Carry a small board and steer its edge into a socket that nobody can see. Datum: the board screw's axis (M3), on top of a steel strip; y points to the socket.

Strip: from y −11 to 5, 1.0 thick, with a 2.0 hole at (−4.6, 2.3) and a 2.0 x 2.6 slot at (−4.6, −8). Board: underside at z 2.4, 1.6 thick, 12.4 wide, from y −11.5; its tongue ends at y 15.5. It has a 2.0 hole at (−3.2, 5) and a like slot at (−3.2, −7). Four leads come in from the right and enter the board from below, at x 0.9 to 4.6, y −6.9 to −9.6.

The socket is 12.6 wide. Its host board, 1.6 thick with its top at z 0, starts at y 9 and is slotted beside the socket, x 6.3 to 8.5, as far as y 17.2. Expect 0.5 of error sideways and in height. V-0, 60 °C, 100,000 yearly.

Steering has to finish before the tongue arrives, so two prongs run to y 21, 5.5 ahead of it. They open by 1.4 a side and close to a throat of 12.8, which leaves 0.1 on each side of the socket.

For height, a lip between the walls passes under the host board at z −1.7, with a ramp 0.8 deep in front. The prongs' undersides rise by 1.5 at the tips and ride onto its top. For a guide that sits 0.5 low the prongs alone come too late: they run above the slots and touch the board only where these end, 1.1 before home, with the tongue already in the socket. So each wall has a foot outside its slot, 1.2 thick and out to x 10 on either side, with its underside at z 0.1 from y 9 to 14.7 and then rising by 0.8 to y 16.7. At 0.5 low the feet meet the host board's edge 6.7 before home and have lifted the guide to within 0.1 by 5.7; the tongue, 5.3 long, is then still outside the socket. The host board must be bare there and under the prongs: its designer is asked to keep parts and solder off its top beside and beyond the slots, out to x 10.5 on either side and as far as y 21.5, which allows for the 0.5 of error sideways.

All this is one injection moulding in PC-ABS V0 with walls of 1.2. A boss round the screw holds the board at 2.4. Two 1.92 pins locate the board, and two pegs of the same diameter, 0.9 long, locate the guide in the strip without reaching through it.

The right wall starts only at y −5 and the floor is cut away behind it, so the leads can enter and rise into the board.

The part in CadQuery (millimetres):

```python
"""Guide."""

import cadquery as cq

W = 49
M3_CLEAR = 3.4
BOARD_Z = 2.4
BOARD_BACK = -11.5
BOARD_NECK = 8.5
PIN_D = 1.92
PINS = [(-3.2, 5), (-3.2, -7)]
PEGS, GUIDE_PEG_L = [(-4.6, 2.3), (-4.6, -8)], 0.9  # like the pins, but under the guide and into the strip
GUIDE_IN, GUIDE_WALL, GUIDE_H, GUIDE_BACK, GUIDE_GAP_Y = 6.9, 1.2, 4.4, -12, -5
PRONG = [(8.5, 0), (12, -0.5), (17, -0.5), (21, 0.9)]  # how far a prong stands outside its wall, along y
SKIRT_H, SKIRT_START, SKIRT_END, PRONG_LIFT, PRONG_R = 3, 5.4, 17, 1.5, 8
LIP = [(9, -1.7), (14.7, -1.7), (SKIRT_END - 0.3, -2.5)]  # its top passes under the host's board, as the prongs ride onto it
FOOT, FOOT_X = [(9, 0.1), (14.7, 0.1), (SKIRT_END - 0.3, 0.9)], 10  # its underside lifts a low guide before the tongue arrives
GUIDE_FLOOR, GUIDE_BOSS, PIN_SEAT, PIN_H = 1.2, 7.2, 2.6, 5
DRAFT = 1


def guide_wall(side, start, height):
    """A wall from y = start, which runs out into a flared prong."""
    line = [(start, 0), *PRONG]
    inner, outer = ([(side * (x + out), y) for y, out in line] for x in (GUIDE_IN, GUIDE_IN + GUIDE_WALL))
    points = (outer + inner[::-1])[::side]
    bends = cq.selectors.BoxSelector((-W, PRONG[0][0] - 0.1, -1), (W, PRONG[-2][0] + 0.1, 1))
    plan = cq.Sketch().polygon(points + points[:1]).vertices(bends).fillet(PRONG_R).reset()
    return cq.Workplane("XY").placeSketch(plan).extrude(height, taper=DRAFT if height > 0 else 0)


tip, half = PRONG[-1][0], GUIDE_IN + GUIDE_WALL / 2
guide = guide_wall(1, GUIDE_GAP_Y, GUIDE_H).union(guide_wall(-1, GUIDE_BACK, GUIDE_H))
for side in (-1, 1):
    guide = guide.union(guide_wall(side, SKIRT_START, -SKIRT_H))

# the skirts end here, and the prongs rise towards their tips
under_prongs = (
    cq.Workplane("YZ")
    .polyline([(SKIRT_END, 0), LIP[-1], (LIP[-1][0], -SKIRT_H), (tip, -SKIRT_H), (tip, PRONG_LIFT)])
    .close()
    .extrude(W, both=True)
)
lip = (
    cq.Workplane("YZ")
    .polyline([(LIP[0][0], -SKIRT_H), (LIP[-1][0], -SKIRT_H), *LIP[::-1]])
    .close()
    .extrude(GUIDE_IN, both=True)
)
# feet, which ride on the host's board outside its slots
feet = (
    cq.Workplane("YZ")
    .polyline([*FOOT, *[(y, z + GUIDE_WALL) for y, z in FOOT[::-1]]])
    .close()
    .extrude(FOOT_X, both=True)
    .cut(cq.Workplane("XY").box(2 * half, W, W))
)
# floor, cut away under the leads
floor = (
    cq.Workplane("XY")
    .polyline([
        (-half, BOARD_BACK), (-1, BOARD_BACK), (-1, GUIDE_GAP_Y + 0.5),
        (half, GUIDE_GAP_Y + 0.5), (half, BOARD_NECK), (-half, BOARD_NECK),
    ])
    .close()
    .extrude(GUIDE_FLOOR)
)
boss = cq.Workplane("XY").circle(GUIDE_BOSS / 2).extrude(BOARD_Z)
seats = cq.Workplane("XY").pushPoints(PINS).circle(PIN_SEAT / 2).extrude(BOARD_Z)
pins = cq.Workplane("XY").pushPoints(PINS).circle(PIN_D / 2).extrude(PIN_H).faces(">Z").edges().fillet(PIN_D / 6)
pegs = cq.Workplane("XY").pushPoints(PEGS).circle(PIN_D / 2).extrude(-GUIDE_PEG_L).faces("<Z").edges().fillet(PIN_D / 6)
screw_hole = cq.Workplane("XY").circle(M3_CLEAR / 2).extrude(GUIDE_H, both=True)

result = (
    guide.cut(under_prongs)
    .union(lip)
    .union(feet)
    .union(floor)
    .union(boss)
    .union(seats)
    .union(pins)
    .union(pegs)
    .cut(screw_hole)
)
```
